The body of a 3.5-inch hard drive, which holds its works in clean air. Datum: x from the middle, y from the front, z from the underside.

- Outline and mounting holes: SFF-8301; 147 mm long at most.
- Motor at (0, 51): 30 mm spigot, 43 mm flange seated at z 5.8, three M2 on radius 19.
- Disks on it: 95 mm across, lowest face at z 10.1.
- Pivot cartridge at (13, 107): 5 mm bore, z 7.4 to 23.4, M2 on top.
- Magnet yoke, seated at z 9.1: M2 through 3.5 mm holes at (35.4, 94.2), (6.4, 132.0), (40.8, 128.3), and through its ears at (26.7, 97.4), (7.2, 122.7).
- Head ramp, seated at z 7.3: M2 at (−40.4, 99.2), locating slot at (−38.0, 110.6).
- Air separators, seated at z 12.05: M2 at (±42.6, 21.2), (38.6, 85.8).
- Feed-through from heads to board, seated at z 9.1: 12.5 × 3.5 mm neck at (−22, 128), M2 11 mm to either side.
- Breather filter: 12 mm across, stuck to the floor over a 1.6 mm hole at (−27, 114).
- Recirculation filter: 7 × 1.5 mm, 11.5 mm high, standing at (32.9, 8.8) from z 11.55, its 7 mm side pointing at the motor's axis.
- Cover at z 23.4, six M2.5; its 1.8 mm seal needs 0.5 mm of squeeze.
- Circuit board below, upper face at z 2.8, six M2. Its controller carries a 12 mm square thermal pad at (22, 117), and its rear edge a SAS plug 42.7 mm wide at x 20.7.
- 500,000 a year.

Ten neighbours, inside, on top of and under a sealed tub, need heights that agree with each other. I die-cast it in aluminium A380, since milling from solid would cut away about four fifths of the block. An electrocoat follows, and then the seats of motor, pivot, yoke, feed-through, ramp and separators are milled in one set-up, from stock left on the casting.

- **Chamber:** radius 48.5 at the top with 2° of draft, which still leaves about 0.6 mm round the lowest disk. The floor is mostly 2 mm thick.
- **Seal:** the land lies at z 22.1 and metal pads at 23.4. The 1.3 mm gap squeezes the bead by 0.5 mm.
- **Pivot post:** cast on, and it ends at z 23.0. The cover's screw therefore clamps the cartridge, not the post.
- **Yoke and ramp:** 3.4 mm dowels, milled with their seats, locate both.
- **Screw holes:** blind, with bosses above or below the floor, so that they don't leak.
- **Flanks:** set back 0.3 mm between the mounting holes.

CAD program (FreeCAD, mm):

```python
"""Base."""

import FreeCAD as App
import Part
from FreeCAD import Vector
from math import asin, copysign, cos, degrees, radians, sin, tan

WIDTH, LENGTH = 101.6, 146.8  # SFF-8301: 147 long and 26.1 high at most
UNC_D, UNC_PITCH = 3.505, 0.794  # 6-32 UNC
SIDE_HOLES, SIDE_HOLE_Z = (LENGTH - 130.1, LENGTH - 28.5), 6.35  # SFF-8301
BOTTOM_HOLES = [(x, LENGTH - y) for x in (-47.625, 47.625) for y in (41.28, 85.73)]  # SFF-8301
PLUG_X = 20.68
TONGUE_L = 4.9
UNDERSIDE, FLOOR, LAND, RIM = 5, 7, 22.1, 23.4
CORE_DRAFT, SHROUD_R, SKIRT_T, DOWEL_D, DOWEL_H = 2, 48.5, 2.5, 3.4, 0.8
COVER_SCREWS = [(40.5, 4.5), (-35.5, 6.5), (47.5, 80.5), (-47.5, 80.5), (33, 143.5), (-33, 143.5)]
SIDE_RELIEF, SIDE_NOTCHES = (22.5, 122.5), (11, 137.5)
ACTUATOR_BAY = [(43.2, 60), (43.2, 83, 2), (47.2, 89, 2), (47.2, 133, 3), (41, 139.2, 3), (25, 139.2, 2), (22, 141, 2)]
FILTER_BAY = [(12, 10), (20, 2.8, 2), (34.2, 2.8, 2), (39.6, 12, 2), (46.8, 17.5, 2), (46.8, 24.5, 2), (36, 32)]
LUG_BAY = [(-36, 32), (-46.8, 24.5, 2), (-46.8, 17.5, 2), (-40, 16.5, 2), (-33, 21)]
CORNER_CORES = [(-47.5, -39, 3.1, 12), (-32, -27.2, 3.1, 7.7), (44.3, 47.5, 3.1, 11.5), (-46.8, -42.5, 140.4, 143.4), (42.5, 46.8, 140.4, 143.4)]
SPINDLE = (0, 51)
DISK_PITCH = 4.5
STACK_MID = 15.2
DISKS = [STACK_MID + k * DISK_PITCH for k in (-1, 0, 1)]
MOTOR_D = 30
MOTOR_FLANGE_D = 43
MOTOR_SEAT = 5.8
MOTOR_SCREW_R = 19
SEPARATOR_T = 1.8
LUG_R = 52
LUG_ANGLES = (215, 325, 42)
SHELF = DISKS[0] + (DISK_PITCH - SEPARATOR_T) / 2
BAY_FLOOR = SHELF - 0.5
FILTER_AT, FILTER_ANGLE, FILTER_SIZE, FILTER_GRIP, ISLAND_ARC = 53.5, 308, (7, 1.5, 11.5), 0.9, (297, 317)
BREATHER, BREATHER_HOLE = (-27, 114), 1.6
PIVOT, PARK, SWING = (13, 107), 199, 37
POST_D = 5
POST_TOP = 23
PIVOT_SEAT = 7.4
COIL_ANGLE = 27
FORK_OUT = 4.6
YOKE_T = 3
YOKE_GAP = 6.2
YOKE_SEAT, YOKE_ANGLE = STACK_MID - YOKE_GAP / 2 - YOKE_T, PARK - 180 + SWING / 2
YOKE_EARS = [(5, -16), (5, 16)]
STOP_D, STOP_ALONG, BACK_POST_AT = 10, 24, 35
RAMP_SEAT = 7.3
RAMP_FOOT_T = 1.6
RAMP_SCREW, RAMP_PEG, RAMP_HEEL = (53, -10), (47, -20), (58.3, 3)
FLEX, FLEX_SCREW_X, FLEX_SLOT = (-22, 128), 11, (14, 5)
BOARD_Z, BOARD_T = 1.8, 1
BOARD_TOP = BOARD_Z + BOARD_T
BOARD_SCREWS = [(30, 84), (40.5, 132.6), (-4.5, 136.5), (-32, 136.5), (-32, 84), (-14, 117)]
CONTROLLER = (22, 117)
PAD_SIZE = (12, 12)


def corner(points, i):
    """A corner of an outline, with the directions of the sides before and after it."""
    here = Vector(*points[i][:2])
    a = (here - Vector(*points[i - 1][:2])).normalize()
    b = (Vector(*points[(i + 1) % len(points)][:2]) - here).normalize()
    return here, a, b


def outline(points):
    """A closed wire through (x, y) or (x, y, corner radius)."""
    bends = []
    for i, point in enumerate(points):
        here, a, b = corner(points, i)
        if len(point) > 2:
            radius = point[2]
            half = a.getAngle(b) / 2
            reach = radius * tan(half)
            middle = here + (b - a).normalize() * (radius / cos(half) - radius)
            bends.append((here - a * reach, middle, here + b * reach))
        else:
            bends.append((here,))
    edges = []
    for i, bend in enumerate(bends):
        edges.append(Part.LineSegment(bends[i - 1][-1], bend[0]).toShape())
        if len(bend) > 1:
            edges.append(Part.Arc(*bend).toShape())
    return Part.Wire(edges)


def inset(points, distance):
    """The points of a counterclockwise outline whose sides move inward."""
    moved = []
    for i, (x, y, *radius) in enumerate(points):
        _, a, b = corner(points, i)
        step = distance / (1 + a.dot(b))
        growth = -copysign(distance, distance * a.cross(b).z)
        moved.append((x - (a.y + b.y) * step, y + (a.x + b.x) * step, *[r + growth for r in radius]))
    return moved


def across_x(half):
    return half + [(-x, *rest) for x, *rest in half[::-1]]


def turned(point, angle, about=(0, 0)):
    c, s = cos(radians(angle)), sin(radians(angle))
    return about[0] + point[0] * c - point[1] * s, about[1] + point[0] * s + point[1] * c


def level(z):
    return App.Placement(Vector(0, 0, z), App.Rotation())


def side(x):
    """The placement of an outline in y and z."""
    return App.Placement(Vector(x, 0, 0), App.Rotation(Vector(1, 1, 1), 120))


def box(x0, x1, y0, y1, radius=0):
    return [(x, y, radius) if radius else (x, y) for x, y in ((x0, y0), (x1, y0), (x1, y1), (x0, y1))]


def centred_box(middle, width, height, radius=0):
    x, y = middle
    return box(x - width / 2, x + width / 2, y - height / 2, y + height / 2, radius)


def toward_filter(points):
    """Points along the filter's radius, placed round the spindle."""
    return [(*turned(p[:2], FILTER_ANGLE, SPINDLE), *p[2:]) for p in points]


def sector(radii, start, end, growth=0):
    """A piece of a ring round the spindle, with its sides moved outward by the growth."""
    rows = []
    for r in (radii[0] - growth, radii[1] + growth):
        spread = degrees(asin(growth / r))
        rows.append([Vector(*turned((r, 0), angle, SPINDLE)) for angle in (start - spread, (start + end) / 2, end + spread)])
    a, b = rows
    curves = [Part.LineSegment(a[0], b[0]), Part.Arc(*b), Part.LineSegment(b[2], a[2]), Part.Arc(*a[::-1])]
    return Part.Wire([curve.toShape() for curve in curves])


def slot_outline(x, y, z, length, width):
    """A slot in x and z, with round ends."""
    half, r = (length - width) / 2, width / 2
    a, b = Vector(x - half, y, z - r), Vector(x + half, y, z - r)
    c, d = Vector(x + half, y, z + r), Vector(x - half, y, z + r)
    curves = [
        Part.LineSegment(a, b),
        Part.Arc(b, Vector(x + half + r, y, z), c),
        Part.LineSegment(c, d),
        Part.Arc(d, Vector(x - half - r, y, z), a),
    ]
    return Part.Wire([curve.toShape() for curve in curves])


def lofted(near, far, height):
    return Part.makeLoft([near, far.translated(Vector(0, 0, height))], True, True)


def drafted(placement, outlines, height, draft):
    """Solids on outlines, which narrow by the draft toward their far end."""
    distance = abs(height) * tan(radians(draft))
    solids = []
    for points in outlines:
        solid = lofted(outline(points), outline(inset(points, distance)), height)
        solid.Placement = placement
        solids.append(solid)
    return solids


def cones(places, radius, z0, z1, draft):
    """Cones from z0 to z1, which narrow by the draft."""
    height = abs(z1 - z0)
    tip = radius - height * tan(radians(draft))
    return [Part.makeCone(radius, tip, height, Vector(*p, z0), Vector(0, 0, z1 - z0)) for p in places]


def cylinders(places, radius, z0, z1):
    """Upright cylinders from z0 up to z1."""
    return [Part.makeCylinder(radius, z1 - z0, Vector(*p, z0)) for p in places]


def on_leg(along, out):
    """A place beside the middle line of the coil's leg, which points at the pivot."""
    return turned((-along, out), -COIL_ANGLE)


MOTOR_SCREWS = [turned((MOTOR_SCREW_R, 0), a, SPINDLE) for a in (30, 150, 270)]
LUGS = [turned((LUG_R, 0), a, SPINDLE) for a in LUG_ANGLES]
STOP_AT = on_leg(STOP_ALONG, FORK_OUT + STOP_D / 2)
YOKE_HOLES = [*[turned((-STOP_AT[0], s * STOP_AT[1]), s * SWING / 2) for s in (-1, 1)], (BACK_POST_AT, 0)]
YOKE_POSTS, EAR_SCREWS = ([turned(p, YOKE_ANGLE, PIVOT) for p in places] for places in (YOKE_HOLES, YOKE_EARS))
FLEX_SCREWS = [(FLEX[0] + x, FLEX[1]) for x in (-FLEX_SCREW_X, FLEX_SCREW_X)]
RAMP_HOLE, RAMP_DOWEL, RAMP_PAD = (turned(p, PARK, PIVOT) for p in (RAMP_SCREW, RAMP_PEG, RAMP_HEEL))
RAMP_COLLAR = RAMP_SEAT + RAMP_FOOT_T - 0.05  # the ramp's screw bears on this metal, and only nips the plastic
DOWN, UP = (0, 0, -1), (0, 0, 1)
TOP_TAPS = [(2.5, 0.45, 6.2, DOWN, [(*p, RIM) for p in COVER_SCREWS]),
            (2, 0.4, 4.7, DOWN, [(*PIVOT, POST_TOP)]),
            (2, 0.4, 4.4 + DOWEL_H, DOWN, [(*p, YOKE_SEAT + DOWEL_H) for p in YOKE_POSTS]),
            (2, 0.4, 4.3, DOWN, [(*RAMP_HOLE, RAMP_COLLAR)]),
            (2, 0.4, 3.8, DOWN, [*[(*p, SHELF) for p in LUGS], *[(*p, YOKE_SEAT) for p in EAR_SCREWS + FLEX_SCREWS]]),
            (2, 0.4, 3.5, DOWN, [(*p, MOTOR_SEAT) for p in MOTOR_SCREWS])]
OUTER_TAPS = [(2, 0.4, 3.7, UP, [(*p, BOARD_TOP) for p in BOARD_SCREWS]),
              (UNC_D, UNC_PITCH, 4, UP, [(*p, 0) for p in BOTTOM_HOLES]),
              *[(UNC_D, UNC_PITCH, 5.3, (-s, 0, 0), [(s * WIDTH / 2, y, SIDE_HOLE_Z) for y in SIDE_HOLES]) for s in (-1, 1)]]


def tap_drill(d, pitch):
    return round(d - pitch, 2 if d < 3 else 1)


def base_casting():
    """The base before it is drilled."""
    profile = [(0, 0), (LENGTH - 0.2, 0), (LENGTH, FLOOR), (LENGTH - 0.35, LAND), (0, LAND), (0, 0)]
    wire = Part.makePolygon([Vector(-WIDTH / 2, y, z) for y, z in profile])
    base = Part.Face(wire).extrude(Vector(WIDTH, 0, 0))
    front_corners = [e for e in base.Edges if e.BoundBox.YMax < 0.01 and e.BoundBox.XLength < 0.01]
    base = base.makeFillet(1.5, front_corners)
    # pads that set the gasket's squeeze
    base = base.fuse(cones(COVER_SCREWS, 2.3, LAND, RIM, 5))
    corner_pads = [centred_box((x, y), 3, 4.6, 1) for x in (-48.9, 48.9) for y in (3, LENGTH - 3)]
    base = base.fuse(drafted(level(LAND), corner_pads, RIM - LAND, 5))

    # disk chamber
    base = base.cut(cones([SPINDLE], SHROUD_R, LAND, FLOOR, CORE_DRAFT))
    base = base.cut(drafted(level(LAND), [across_x(ACTUATOR_BAY)], FLOOR - LAND, CORE_DRAFT))
    # an island and a dam part off a duct, which the filter closes
    bay_depth = LAND - BAY_FLOOR
    island_radii = (SHROUD_R - 2, FILTER_AT - FILTER_SIZE[0] / 2 + FILTER_GRIP)
    island_foot = sector(island_radii, *ISLAND_ARC, bay_depth * tan(radians(CORE_DRAFT)))
    island = lofted(sector(island_radii, *ISLAND_ARC), island_foot, -bay_depth).translated(Vector(0, 0, LAND))
    dam = toward_filter(centred_box((FILTER_AT + FILTER_SIZE[0] - FILTER_GRIP, 0), FILTER_SIZE[0], 5.4, 1))
    filter_bay = drafted(level(LAND), [FILTER_BAY], -bay_depth, CORE_DRAFT)[0]
    filter_bay = filter_bay.cut(island)
    filter_bay = filter_bay.cut(drafted(level(LAND), [dam], -bay_depth, -CORE_DRAFT))
    base = base.cut(filter_bay)
    base = base.cut(drafted(level(LAND), [LUG_BAY], -bay_depth, CORE_DRAFT))
    filter_slot = toward_filter(centred_box((FILTER_AT, 0), FILTER_SIZE[0], FILTER_SIZE[1]))
    base = base.cut(drafted(level(BAY_FLOOR), [filter_slot], bay_depth, -1.5))

    # underside, inside its skirt
    underside = box(SKIRT_T - WIDTH / 2, WIDTH / 2 - SKIRT_T, SKIRT_T - 0.3, LENGTH - SKIRT_T, 2)
    base = base.cut(drafted(level(0), [underside], UNDERSIDE, 4))
    cores = [box(*core, 0.6) for core in CORNER_CORES]
    base = base.cut(drafted(level(LAND - 2.5), cores, UNDERSIDE + 2.5 - LAND, -CORE_DRAFT))
    # room for the backplane's socket
    socket = box(PLUG_X - 23.5, PLUG_X + 23.5, LENGTH - TONGUE_L - 0.7, LENGTH + 2, 1)
    base = base.cut(drafted(level(0), [socket], FLOOR - 0.2, 3))

    # seat of the thermal pad
    base = base.cut(drafted(level(UNDERSIDE), [centred_box(CONTROLLER, PAD_SIZE[0] + 0.3, PAD_SIZE[1] + 0.3)], 0.5, 10))

    hanging = [([SPINDLE], 24, 3), (MOTOR_SCREWS, 3, 0.6), (BOTTOM_HOLES, 3.15, 0), ([RAMP_HOLE], 2.7, 2.5), (BOARD_SCREWS, 2.7, BOARD_TOP), (YOKE_POSTS + EAR_SCREWS + FLEX_SCREWS, 2.7, 3)]
    for places, radius, z in hanging:
        base = base.fuse(cones(places, radius, UNDERSIDE, z, 4))
    standing = [([PIVOT], 4.5, PIVOT_SEAT), (YOKE_POSTS, 3.4, YOKE_SEAT), (EAR_SCREWS, 2.7, YOKE_SEAT), (LUGS, 3.2, SHELF), (BOARD_SCREWS, 2.7, 8.5),
                ([RAMP_HOLE, RAMP_DOWEL], 3.4, RAMP_SEAT), ([RAMP_PAD], 1.7, RAMP_SEAT)]
    for places, radius, z in standing:
        base = base.fuse(cones(places, radius, FLOOR, z, 3))
    for places, z0, z1 in ((YOKE_POSTS, YOKE_SEAT, YOKE_SEAT + DOWEL_H), ([RAMP_HOLE, RAMP_DOWEL], RAMP_SEAT, RAMP_COLLAR)):  # dowels of yoke and ramp
        base = base.fuse(cylinders(places, DOWEL_D / 2, z0, z1))
    for z0, z1 in ((FLOOR, 8.9), (UNDERSIDE, 3.2)):  # bosses of the side holes
        bosses = [box(x - 4, x + 4, y - 3.5, y + 3.5) for x in (-46.2, 46.2) for y in SIDE_HOLES]
        base = base.fuse(drafted(level(z0), bosses, z1 - z0, 4))
    base = base.fuse(cylinders([PIVOT], POST_D / 2 - 0.02, PIVOT_SEAT, POST_TOP))
    # seat and slot of the feed-through
    base = base.fuse(drafted(level(FLOOR), [centred_box(FLEX, 30, 10, 3)], YOKE_SEAT - FLOOR, 4))
    base = base.cut(drafted(level(UNDERSIDE), [centred_box(FLEX, *FLEX_SLOT, 1)], 5, 3))
    # motor seat and bore
    base = base.cut(cylinders([SPINDLE], MOTOR_FLANGE_D / 2 + 0.5, MOTOR_SEAT, FLOOR))
    base = base.cut(cylinders([SPINDLE], MOTOR_D / 2 + 0.02, 0, FLOOR))

    for s in (-1, 1):  # flanks: set back, save for both ends and a pad round each rear side hole
        flank = s * WIDTH / 2
        x = min(flank, flank - s * 0.3)
        relief = Part.makeBox(0.3, SIDE_RELIEF[1] - SIDE_RELIEF[0], RIM + 2, Vector(x, SIDE_RELIEF[0], -1))
        pad = Part.makeBox(0.3, 10, 2 * SIDE_HOLE_Z + 2, Vector(x, SIDE_HOLES[1] - 5, -SIDE_HOLE_Z / 2 - 1))
        base = base.cut(relief.cut(pad))
        base = base.cut(drafted(side(flank), [centred_box((y, RIM), 8, 7, 1) for y in SIDE_NOTCHES], -s * 1.3, 5))
    narrowing = 2 * 0.5 * tan(radians(10))
    for x in (-43, 43):
        mouth = slot_outline(x, 0, 20.3, 7, 1.6)
        bottom = slot_outline(x, 0.5, 20.3, 7 - narrowing, 1.6 - narrowing)
        base = base.cut(Part.makeLoft([mouth, bottom], True, True))
    return base


base = base_casting()
for d, pitch, depth, way, mouths in TOP_TAPS + OUTER_TAPS:
    for radius, length in ((d / 2, depth), (tap_drill(d, pitch) / 2, depth + 1.5 * pitch)):
        holes = [Part.makeCylinder(radius, length, Vector(*mouth), Vector(*way)) for mouth in mouths]
        base = base.cut(holes)
base = base.cut(cylinders([BREATHER], BREATHER_HOLE / 2, FLOOR - 3, FLOOR))

result = base.removeSplitter()
Part.show(result)
```
